Three of these switch a 400 V bus in each power supply, so 180,000 are bought a year. Each is screwed with an M3 to an earth-insulated but live heat sink, 15.9 mm above the board and as little as 12 from its neighbour, and loses 9 W in the worst position. The board has its holes 2.54 to either side of the screw's line and 2.9 in front of the sink, with the middle one, the drain, 6.7 in front; bare copper at bus voltage needs 2.5 mm of distance.

The choice is a fully insulated TO-220 MOSFET, 600 V and 0.06 ohm. Its moulded back needs no loose pad or bush under the screw, and 600 V leaves half as much again over the bus.

The package is 10.2 wide, so two at 12 mm keep 1.8 between them. The tab is 2.6 thick with a 3.2 hole. The body below it is 4.6 thick.

Straight leads at 2.54 would leave 2.54 - 0.9 = 1.64 between metal, too little for the bus. So the drain lead is cranked 3.8 forward. Its centre then lies 4.57 from the other two, and 3.67 remain between leads, room for pads at the required distance. The leads run 1.4 below a 1.6 board for wave soldering.

The part in FreeCAD (millimetres):

```python
"""Power transistor. Fully insulated TO-220; its back lies at y = 0."""

import FreeCAD as App
import Part
from FreeCAD import Vector

BOARD_T = 1.6
SINK_LIFT = 2.5
FIN = 1
FIN_PITCH = 2.7
FINS_BELOW = 5
SCREW_GAP = 3.2
SINK_SCREW_Z = (FINS_BELOW - 1) * FIN_PITCH + FIN + SCREW_GAP / 2
LEAD_TAIL = 1.4
PITCH = 2.54
LEAD_ROW = -2.9
TO220_TAB = 2.6
FET_LEADS = [(-PITCH, LEAD_ROW, 0.9), (0, -6.7, 0.9), (PITCH, LEAD_ROW, 0.9)]


def block(x0, x1, y0, y1, z0, z1):
    return Part.makeBox(x1 - x0, y1 - y0, z1 - z0, Vector(x0, y0, z0))


hole = SINK_LIFT + SINK_SCREW_Z
part = block(-5.1, 5.1, -TO220_TAB, 0, hole - 12.6, hole + 3.3).fuse(
    block(-5.1, 5.1, -4.6, 0, hole - 12.6, hole - 3.4)
)
part = part.cut(
    Part.makeCylinder(1.6, TO220_TAB + 2, Vector(0, 1, hole), Vector(0, -1, 0))
)

leads = [
    Part.makeCylinder(
        d / 2, BOARD_T + LEAD_TAIL + hole - 12, Vector(x, y, -BOARD_T - LEAD_TAIL)
    )
    for x, y, d in FET_LEADS
]

# the drain lead is cranked out for creepage
crank = block(-0.5, 0.5, FET_LEADS[1][1] - 0.5, -4, hole - 12.4, hole - 11.8)

result = part.multiFuse(leads + [crank]).removeSplitter()
Part.show(result)
```
